To fasten the lid of a centrifuge rotor, the user turns a knob that stays on that lid and also shows up a badly seated rotor. Taking the lid's top face as zero, the lid is 3 mm thick with a 15.6 mm hole and a 19 x 1.2 mm recess for a 15 x 1.5 mm O-ring, a 12 mm E-clip (1.3 mm thick) holds the knob from below, an M8 x 1.25 stud has thread from 9.5 mm below to 1 mm above, and its 16 mm shoulder lies 12.5 mm below. The machine's own lid shuts 24.5 mm above and has an 18 mm hole on the axis; when the rotor stands 9 mm too high, the knob must keep that lid from latching. Production is 1,500 a year, for hand tightening to about 0.9 N m, 11,000 rpm and autoclaving at 121 °C.

The height of the head is a safety matter here. At 20 mm it passes 4.5 mm under the machine's lid. With the rotor 9 mm too high it would stand 4.5 mm into that lid, which then can't latch. A head under 15.5 mm would slip beneath unnoticed. It is 34 mm across, so it can't enter the 18 mm hole either.

That width also suits the hand: 0.9 N m takes 900 / 34 = 26 N at each side of the knurled rim.

I turn it from stainless 303, which stands the autoclave and threads well; a round part also runs true at 11,000 rpm.

The 15 mm stem fits the O-ring and has 0.3 mm at each side in the lid's hole. Its clip groove starts 3.2 mm below the head, so the 3 mm lid can swivel. The stem is 9 mm long and ends 3.5 mm above the stud's shoulder. The stud enters by 10 mm, eight turns. The thread is 13 mm deep in a 17 mm hole, so the stud has 3 mm to spare before it bottoms, as long as the rotor nut that carries it is screwed home.

CAD program (OpenSCAD, mm):

```openscad
// Knob.

$fn = 96;

STUD_THREAD = 8;
STUD_PITCH = 1.25;
KNOB_TAP = [STUD_THREAD, STUD_PITCH, 13, 17];  // diameter, pitch, thread, depth
COVER_T = 3;
KNOB_D = 34;
KNOB_H = 20;
STEM_D = 15;
STEM_L = 9;
STEM_GROOVE = [12, COVER_T + 0.2, 1.35];  // diameter, distance below the knob, width
CHAMFER = 1;
eps = 0.01;

module ring(outer, inner, height) {
    rotate_extrude()
        translate([inner / 2, 0])
            square([(outer - inner) / 2, height]);
}

function tap_drill(d, pitch) = round((d - pitch + 0.01) * 10) / 10;

// A blind tapped hole from z = 0 downward, with the drill's point.
module tapped_hole(d, pitch, thread, depth) {
    core = tap_drill(d, pitch) / 2;
    rotate_extrude()
        polygon([
            [0, eps],
            [0, -depth - 0.6 * core],
            [core, -depth],
            [core, -thread],
            [d / 2, -thread],
            [d / 2, eps]
        ]);
}

// A cylinder on z = 0 with both rims chamfered.
module chamfered_cylinder(r, h, c) {
    rotate_extrude()
        polygon([
            [0, 0],
            [r - c, 0],
            [r, c],
            [r, h - c],
            [r - c, h],
            [0, h]
        ]);
}

module knob() {
    groove_d = STEM_GROOVE[0];
    groove_z = STEM_GROOVE[1];
    groove_w = STEM_GROOVE[2];

    difference() {
        union() {
            chamfered_cylinder(KNOB_D / 2, KNOB_H, CHAMFER);  // knurled
            translate([0, 0, -STEM_L])
                cylinder(d = STEM_D, h = STEM_L + 1);
        }
        translate([0, 0, -groove_z - groove_w])
            ring(STEM_D + 1, groove_d, groove_w);
        translate([0, 0, -STEM_L])
            rotate([180, 0, 0])
                tapped_hole(KNOB_TAP[0], KNOB_TAP[1], KNOB_TAP[2], KNOB_TAP[3]);
    }
}

knob();
```
